Seen from behind, a ukulele's head should be black, with the black running out smoothly onto the neck. This layer covers the back of the head. Take the head's root on the centre line as datum. The wooden head is 11 mm thick, 55 mm wide at 30 mm from the root and 60 mm near its end, with a crown 31 mm wide that rises to 130 mm. Its back is flat from 30 mm outward; nearer the root it sweeps into the neck's shaft on a radius of 90 mm. The head leans back 15° from the shaft, which is 17 mm deep there under the fretboard. Four tuner posts pass through 8.5 mm bores, 15 mm either side of centre at 47.5 and 87 mm. Each tuner plate lies on this layer, held by 2.2 mm tapping screws 17.5 mm above and 10.2 mm below its post. The player's hand rubs the shaft end. Sixty a year.

The layer has to follow a flat and then a curve, and end without a step under the hand. I make it from rosewood veneer, 1.5 mm thick, painted black. Bent to a radius of about 90 mm it strains 0.75 / 89, or 0.8%. Cold rosewood breaks at little more than 1%, so I bend the strip damp over a hot iron and let it dry in shape.

The strip is bent first, then trimmed and drilled on a form, and glued to the head. Its outline and crown match the head's, with small rounds in the crown's corners for the cutter. On the sweep I then carve its outside to the same surface as the shaft, and paint it last; carved loose, the thin end would break, and the glue line would leave a step. The underside keeps its own curve, so the layer thins to nothing where the two surfaces meet: a tongue, flush with the neck.

The post bores are 8.5 mm. The screw holes are 1.6 mm pilots, so the 2.2 mm screws bite in this layer as well as in the head.

The part in CadQuery (millimetres):

```python
"""Backstrap. Lies in the sweep behind the head; its tongue is carved flush with the neck, and feathers out on the shaft."""

import math

import cadquery as cq

scale_length = 498
neck_length = scale_length / 2  # fret 12 lies at the body joint
nut_w, joint_w = 40, 50
nut_t = 5
head_angle, head_t, veneer_t, ramp_r, ramp_start = 15, 11, 1.5, 90, 30
head_length, head_root_w, head_tip_w, crown_w, crown_h, crown_r = 127, 53, 60, 31, 3, 110
crown_corner = 1.6  # round for the cutter
post_x, post_y = 15, (47.5, 87)
screw_y = (17.5, -10.2)
screw_pilot = 1.6
bush_hole = 8.5
head = cq.Location((0, neck_length + nut_t, 0), (1, 0, 0), head_angle)
blank_t = 40
throat_steps = 22


def half_width(y):
    return (joint_w + (nut_w - joint_w) * y / neck_length) / 2


throat_rows = [
    (230, -1, 230, 17.1, half_width(230), 0.5),
    (241, -1, 241, 16.9, half_width(241), 0.5),
    (252, -1, 252, 17.5, 20.7, 0.7),
    (263, -1, 263, 15.8, 16.5, 0.85),
    (274, -1, 274, 12.5, 24.5, 1),
    (285, -1, 285, 68, 49, 1),
]


def handles(foot_y, foot_z, spine_y, spine_z, half, fullness):
    """The points that steer one section's curve, from edge to edge over the spine."""
    foot, rise = cq.Vector(0, foot_y, foot_z), cq.Vector(0, spine_y - foot_y, spine_z - foot_z)
    return [foot + cq.Vector(half * x, 0, 0) + rise * z for x, z in ((1, 0), (1, 0.64), (fullness, 1.28), (-fullness, 1.28), (-1, 0.64), (-1, 0))]


def neck_section(rows, t):
    """The closed section at t, from 0 at the first row to 1 at the last; the rows between only steer."""
    n = len(rows) - 1
    weights = [math.comb(n, i) * t**i * (1 - t) ** (n - i) for i in range(n + 1)]
    columns = zip(*[handles(*row) for row in rows])
    points = [sum((p * w for p, w in zip(column, weights)), cq.Vector(0, 0, 0)) for column in columns]
    return cq.Wire.assembleEdges([cq.Edge.makeBezier(points), cq.Edge.makeLine(points[-1], points[0])])


def carving(rows):
    """A smooth loft from the first row to the last, which the rows between only steer."""
    return cq.Solid.makeLoft([neck_section(rows, i / throat_steps) for i in range(throat_steps + 1)])


def ramp_point(radius, angle):
    """A point on the sweep from the head's back up to the shaft."""
    a = math.radians(angle)
    return (ramp_start - radius * math.sin(a), head_t + ramp_r - radius * math.cos(a))


def head_outline():
    """The head with its stepped crown, and room for the shaft behind it."""
    root, tip = head_root_w / 2, head_tip_w / 2
    crown = (
        cq.Workplane("XY")
        .center(0, head_length + crown_h - crown_r)
        .circle(crown_r)
        .extrude(blank_t)
        .intersect(cq.Workplane("XY").center(0, head_length).rect(crown_w, head_length).extrude(blank_t))
    )
    return (
        cq.Workplane("XY")
        .polyline([(-root, -40), (root, -40), (root, 0), (tip, head_length), (-tip, head_length), (-root, 0)])
        .close()
        .extrude(blank_t)
        .intersect(cq.Workplane("XY").center(0, head_length - crown_r).circle(crown_r).extrude(blank_t))
        .union(crown)
        .edges("|Z")
        .edges(cq.selectors.BoxSelector((-crown_w / 2 - 1, head_length - 3, -1), (crown_w / 2 + 1, head_length, blank_t + 1)))
        .fillet(crown_corner)
    )


post_places = [(side * post_x, y) for side in (-1, 1) for y in reversed(post_y)]
screw_places = [(x, y + dy) for x, y in post_places for dy in screw_y]

# the strap from the side, along the head's back and up the sweep
beyond = head_length + 10
strap_r = ramp_r - veneer_t
strip = (
    cq.Workplane("YZ")
    .moveTo(beyond, head_t)
    .lineTo(ramp_start, head_t)
    .threePointArc(ramp_point(ramp_r, 20), ramp_point(ramp_r, 40))
    .lineTo(*ramp_point(strap_r, 40))
    .threePointArc(ramp_point(strap_r, 20), (ramp_start, head_t + veneer_t))
    .lineTo(beyond, head_t + veneer_t)
    .close()
    .extrude(50, both=True)
)

# the carved form of neck and head
form = (
    cq.Workplane("XY")
    .box(head_tip_w + 4, head_length, head_t + 10, centered=(True, False, False))
    .translate((0, ramp_start - 1, -5))
    .union(cq.Workplane(obj=carving(throat_rows).moved(head.inverse)))
)

strap = (
    strip.intersect(head_outline())
    .intersect(form)
    .copyWorkplane(cq.Workplane("XY", origin=(0, 0, head_t + veneer_t)))
    .pushPoints(post_places)
    .hole(bush_hole)
    .copyWorkplane(cq.Workplane("XY", origin=(0, 0, head_t + veneer_t)))
    .pushPoints(screw_places)
    .hole(screw_pilot)
)

result = strap
```
